Two angle sensors sit behind a wrist motor's brake, and need one holder. Heights are from the brake's rear face; the brake is Ø48.

The motor's code ring, Ø32, turns at 0.8 to 3.3 mm, with a Ø22.6 hub up to 6.5 mm. Its read head (6 × 16 × 5) sits at 120°, radius 19.5, from 0.5 to 5.5 mm. The output's ring, Ø32 outside and Ø27 inside, has its track at 9.7 to 12.2 mm. Its head (10 × 16 × 5) stands at 240°, radius 21.5, from 8 mm up. Both heads have two M2 × 6 screws 11 mm apart.

A 15 × 21 × 4 bearing for the output's tube starts at 7.7 mm. Three M2 × 25 screws on Ø42.6 (60°, 180°, 300°) pass holder and 13 mm of brake, and need 4 mm beyond. A cable tie needs an M3 thread at −3° on that circle. A circuit board lies at 18 mm. Make 1,800 a year.

Both heads read across a 0.5 mm gap, so the holder centres itself directly on the brake: a turned cup of 6061-T6, Ø53, whose skirt laps the brake by 2 mm.

Its main face stands 8 mm high, which leaves the M2 × 25 screws 25 − 8 − 13 = 4 mm of thread. A Ø26 boss rises to 11.7 mm and holds the tube bearing in a light press fit. The output's ring hangs around this boss with 0.5 mm to spare, so both rings fit in little height.

The inside is hollowed to Ø35 over the motor's ring and to Ø24 over its hub. At 120° a 20 mm wide window is milled through the skirt. It leaves a 2.5 mm roof, from which the motor's head hangs on its two screws. The output's head stands on the main face, on M2 threads 3.8 mm deep. The cable tie's M3 thread goes right through.

The model, in FreeCAD:

```python
"""Small encoder bracket. z = 0 is the joint module's origin; the brake's rear face lies at z = 27."""

import FreeCAD as App
import Part
from FreeCAD import Vector

SLIP = 0.015  # play of the skirt on the brake, on the radius
PRESS = 0.005  # bearing seats
LEAD = 0.5  # lead-in chamfer
EDGE = 0.3  # broken edge

# spring-applied brake
brake_r = 24
brake = (14, 27)
brake_circle_r = 21.3
brake_screw = (2, 25)
# encoders and cable tube
code_ring_r = 16
code_seat_r = 8
heads = (120, 240)
tube_bearing = (6702, 15, 21, 4)  # number, bore, outside, width
# the wires' tie
tie_at = -3

BRAKE_SCREWS = (60, 180, 300)
BRACKET = 8  # height of the encoder bracket over the brake
RING_GAP, TRACK, RING_HUB, SET_SCREW = 0.8, 2.5, 3.2, (2, 3)  # a code ring: the gap under it, its magnet track, its hub
MOTOR_HEAD, OUTPUT_HEAD = (6, 16, 5), (10, 16, 5)  # the encoders' read heads
HEAD_PITCH, HEAD_GAP, HEAD_SCREW = 11, 0.5, (2, 6)
SHORT_SCREW = (3, 6)  # for tube hubs and lead ties
PITCH = {2: 0.4, 3: 0.5, 4: 0.7, 6: 1}
CLEAR = {2: 2.4, 3: 3.4, 4: 4.5}


def around(r, z, angles):
    """Places on a circle, with z up."""
    return [App.Placement(Vector(0, 0, 0), App.Rotation(Vector(0, 0, 1), a)) * App.Placement(Vector(r, 0, z), App.Rotation())
            for a in angles]


def head_place(head, z):
    return around(code_ring_r + HEAD_GAP + head[0] / 2, z, [heads[head is OUTPUT_HEAD]])[0]


def head_holes(place):
    return [place * App.Placement(Vector(0, y, 0), App.Rotation()) for y in (-HEAD_PITCH / 2, HEAD_PITCH / 2)]


def half_section(points):
    """The face of a round piece from (r, z) corners; a third number chamfers that corner."""
    corners = []
    for i, (r, z, *size) in enumerate(points):
        corner = Vector(r, 0, z)
        if size:
            for other in (points[i - 1], points[(i + 1) % len(points)]):
                direction = Vector(other[0], 0, other[1]) - corner
                direction.normalize()
                corners.append(corner + direction * size[0])
        else:
            corners.append(corner)
    return Part.Face(Part.makePolygon(corners + corners[:1]))


def turned(points):
    return half_section(points).revolve(Vector(0, 0, 0), Vector(0, 0, 1), 360)


def point_of(d):
    """The length of a drill's point."""
    return 0.3 * d


def drilled_depth(d, depth):
    return depth + 3 * PITCH[d]


def thread_depth(d, grip):
    """A blind thread runs two pitches past the screw's tip."""
    return round(grip + 2 * PITCH[d], 1)


def tapped(d, depth):
    core, floor = d - PITCH[d], drilled_depth(d, depth)
    return turned([(0, 1), (d / 2, 1), (d / 2, -depth), (core / 2, -depth), (core / 2, -floor), (0, -floor - point_of(core))])


def placed(cutter, places):
    return [cutter.transformed(place.toMatrix()) for place in places]


def through(d, depth, places):
    return placed(Part.makeCylinder(d / 2, depth, Vector(0, 0, -depth)), places)


def radii(bearing):
    """Bore, inner ring's shoulder, outer ring's shoulder and outside of a ball bearing, as radii."""
    _, bore, outside, _ = bearing
    return bore / 2, bore / 2 + 0.15 * (outside - bore), outside / 2 - 1.5, outside / 2


shaft_end = brake[1] + RING_GAP + TRACK + RING_HUB
bracket_top = brake[1] + BRACKET
tube_bearing_z = shaft_end + 1.2
ring_hub_r = code_seat_r + SET_SCREW[1] + 0.3
output_ring_z = tube_bearing_z + tube_bearing[3]


def encoder_bracket_section():
    """Centred on the brake; covers the motor's code ring, and carries the cable tube's bearing, both read heads and the tie of the neck's lead."""
    _, _, lip, seat = radii(tube_bearing)
    skirt, boss, room, nook = brake_r + 2.5, code_ring_r - TRACK - 0.5, code_ring_r + 1.5, ring_hub_r + 0.7
    ceiling, floor, top = brake[1] + 2 * RING_GAP + TRACK, tube_bearing_z, output_ring_z
    return [(brake_r + SLIP, brake[1] - 2, EDGE), (skirt, brake[1] - 2, EDGE), (skirt, bracket_top, LEAD), (boss, bracket_top), (boss, top, EDGE),
            (seat - PRESS, top, EDGE), (seat - PRESS, floor), (lip, floor), (lip, shaft_end + 0.5), (nook, shaft_end + 0.5), (nook, ceiling), (room, ceiling),
            (room, brake[1]), (brake_r + SLIP, brake[1])]


HEAD_WINDOW = MOTOR_HEAD[1] + 4
HEAD_GRIP = HEAD_SCREW[1] - (OUTPUT_HEAD[2] - HEAD_SCREW[0])
window_top = brake[1] + MOTOR_HEAD[2] + 0.5
tie_place = around(brake_circle_r, bracket_top, [tie_at])[0]

piece = turned(encoder_bracket_section())

# the motor's read head hangs in this window
window = Part.makeBox(30, HEAD_WINDOW, BRACKET, Vector(code_ring_r - 1, -HEAD_WINDOW / 2, window_top - BRACKET))
window = window.makeFillet(3.5, [e for e in window.Edges if e.BoundBox.ZLength > BRACKET / 2])

cutters = placed(window, around(0, 0, [heads[0]]))
cutters += through(CLEAR[brake_screw[0]], BRACKET, around(brake_circle_r, bracket_top, BRAKE_SCREWS))
cutters += through(CLEAR[HEAD_SCREW[0]], bracket_top - window_top, head_holes(head_place(MOTOR_HEAD, bracket_top)))
cutters += placed(tapped(HEAD_SCREW[0], thread_depth(HEAD_SCREW[0], HEAD_GRIP)), head_holes(head_place(OUTPUT_HEAD, bracket_top)))
cutters += through(SHORT_SCREW[0], BRACKET, [tie_place])
for cutter in cutters:
    piece = piece.cut(cutter)

result = piece.removeSplitter()
Part.show(result)
```
